- Keeps the 205 g calibration weight of a laboratory balance from rattling while the balance is carried. 3,000 a year, one each.
- The weight is a round bar, 18 mm across, lying left to right. Datum: its axis when raised. Two lifter plates carry it from below, 29 mm either side of the middle; both should stay loaded.
- Mounting: two level flanges, tops 8.3 mm above the axis, each with an M3 thread 38 mm from the middle and 19 mm behind the axis.
- For weighing, the bar sinks 1.5 mm and must then be quite free.
- Force: the drive is laid out for 11 N at the weight, of which 2 N is the weight itself.
- Room: the moving hanger stands 14 mm ahead of the axis, a wall 25.9 mm behind it.
- It stays bent for months between uses.

The raised bar's top is 9 mm above its axis and the flanges are at 8.3 mm. A flat spring on the flanges is therefore bent up by 0.7 mm. When the bar sinks 1.5 mm it leaves the spring and has 0.8 mm of air above it. No bends are needed: the laser cuts the spring flat.

It is a T. The crossbar, 86 x 10 mm, spans the flanges. A tongue 14 mm wide reaches forward from its middle and presses the bar at its centre, so both lifter plates share the force. The tongue ends 4 mm past the axis, 10 mm short of the hanger.

The drive leaves 11 - 2 = 9 N for the spring. At that force the weight is held against 9 / 0.205 = 44 m/s², over four times gravity; the real force is to be measured. The spring is 0.8 mm thick, and its crossbar twists as well as bends, which keeps it soft.

The crossbar is stressed most, beside the tongue and 31 mm from a screw: at most 4.5 x 31 / (10 x 0.8² / 6) = 131 MPa in bending. Even with the twist added, spring steel 301 holds that for months without setting.

CAD program (build123d, mm):

```python
"""Leaf spring, its underside at z = 0. The raised weight's axis lies 8.3 mm below that, at y = 36; the hanger is toward -y."""

from build123d import *

CLEAR = 3.4
WEIGHT_Y = 36
LEAF_T = 0.8
LEAF_SCREWS = [(-38, 55), (38, 55)]
Y = Plane.XZ
Z = Plane.XY


class via(tuple):
    """A point of an outline through which an arc passes."""


def outline(*points):
    """A face from corners (u, v), rounded corners (u, v, r) and via points."""
    edges, count = [], len(points)
    for k, p in enumerate(points):
        q, r = points[(k + 1) % count], points[(k + 2) % count]
        if not isinstance(p, via):
            edges.append(Edge.make_three_point_arc(p[:2], tuple(q), r[:2]) if isinstance(q, via) else Edge.make_line(p[:2], q[:2]))
    face = Face(Wire(edges))
    for u, v, r in (p for p in points if len(p) == 3):
        face = face.fillet_2d(r, [face.vertices().sort_by_distance((u, v, 0))[0]])
    return face if face.normal_at().Z > 0 else -face


def both(*half):
    """An outline that is symmetric about u = 0, from its right half."""
    return outline(*half, *(type(p)((-p[0], *p[1:])) for p in half[::-1] if p[0]))


def discs(d, *places):
    return [Face(Wire.make_circle(d / 2, Plane((*p, 0)))) for p in places or [(0, 0)]]


def prisms(faces, start, end, draft=0, along=Z, true=None):
    """Sketches extruded from level start to end, narrowing by the draft; they have their size at level true."""
    sign, solids = -1 if along is Y else 1, []
    way = along.z_dir * sign * (end - start)
    for face in faces if isinstance(faces, list) else [faces]:
        solid = Solid.extrude(along.offset(sign * start) * face, way)
        if draft:
            walls = [f for f in solid.faces() if abs(f.normal_at().dot(along.z_dir)) < 0.5]
            solid = solid.draft(walls, Plane(along.offset(sign * (start if true is None else true)).origin, z_dir=way), draft)
        solids.append(solid)
    return solids


def pad(*args, **words):
    add(prisms(*args, **words))


def cut(*args, **words):
    add(prisms(*args, **words), mode=Mode.SUBTRACT)


with BuildPart() as p:
    pad(both((7, WEIGHT_Y - 4, 2), (7, 50, 2), (43, 50, 2), (43, 60, 2)), 0, LEAF_T)
    cut(discs(CLEAR, *LEAF_SCREWS), 0, LEAF_T)

result = p.part
```
